Behind a pipette's window frame, a flat track is needed for two spring shoes and an indicator; all lengths are from the foot's heel. The frame's walls are 12.5 mm apart outside and carry three pairs of tabs, 3 mm long and 1.2 mm high, centred at 14, 47 and 80 mm and starting 5.1 mm from the centreline. The shoes are 9.9 mm wide, run between 11.3 and 84.6 mm and press with up to 5.4 N from their springs and, once a button bottoms on its shoe, with the thumb's whole push, taken as 20 N, while the indicator holds the track between a foot and skids 1.35 mm apart, joined by a web 4.6 mm wide that runs from 7.8 to 81.7 mm and has to be threaded on at assembly; 2,000 a year.

The indicator's web decides the form: a strip with a slot 4.8 mm wide, open at the heel so that the indicator can slide on, and closed at 82.2 mm, 0.5 mm past the web's last position. I mould it in ABS so that it bonds to a frame of the same plastic.

The strip is 12.5 mm wide, flush with the frame's walls, and runs from 10.15 to 85.8 mm, which supports the shoes over their whole travel. At 1.2 mm thick it leaves the indicator 0.15 mm of play and matches the tabs' height. Six notches with 0.05 mm of clearance drop over the tabs, so glue only has to hold, not locate.

The weak point is the 30 mm between tabs. With 2.7 N on each prong and firmly held ends it sags about 0.3 mm. The springs follow that, so the buttons stay engaged. A thumb's 20 N on a bottomed button is too much for that span: 10 N on each prong bends it by about 1.1 mm and stresses it to about 41 MPa, where ABS begins to yield. So the track must be glued to the frame's side walls along its whole length, not only at the tabs; the prongs then no longer span 30 mm unsupported.

CAD program (CadQuery, mm):

```python
"""Stop rail."""

import cadquery as cq

SLOT_Y = (11.3, 99.7)
SLOT_FLOOR_Y = 82.8
WELL_HALF = 5.1
WELL_DEEP = 3.95
WELL_WALL = 1.15
RAIL_T = 1.2
RAIL_SLOT = 4.8
TABS_Y = (14, 47, 80)
TAB_L = 3
TAB_GAP = 0.05
SKID_Y = 9
MARK_Y = 72.7

half_width = WELL_HALF + WELL_WALL
y0, y1 = SLOT_Y[0] - WELL_WALL, SLOT_FLOOR_Y + 3
slot_end = MARK_Y + SKID_Y + 0.5

rail = (
    cq.Workplane("XY", origin=(0, 0, -WELL_DEEP))
    .pushPoints([(0, (y0 + y1) / 2)])
    .rect(2 * half_width, y1 - y0)
    .extrude(-RAIL_T)
    # slot, open at the low end
    .pushPoints([(0, slot_end / 2)])
    .rect(RAIL_SLOT, slot_end)
    .cutBlind(-RAIL_T)
    # tab notches, open at the sides
    .pushPoints([(side * half_width, y) for side in (-1, 1) for y in TABS_Y])
    .rect(2 * (WELL_WALL + TAB_GAP), TAB_L + 2 * TAB_GAP)
    .cutBlind(-RAIL_T)
)

result = rail
```
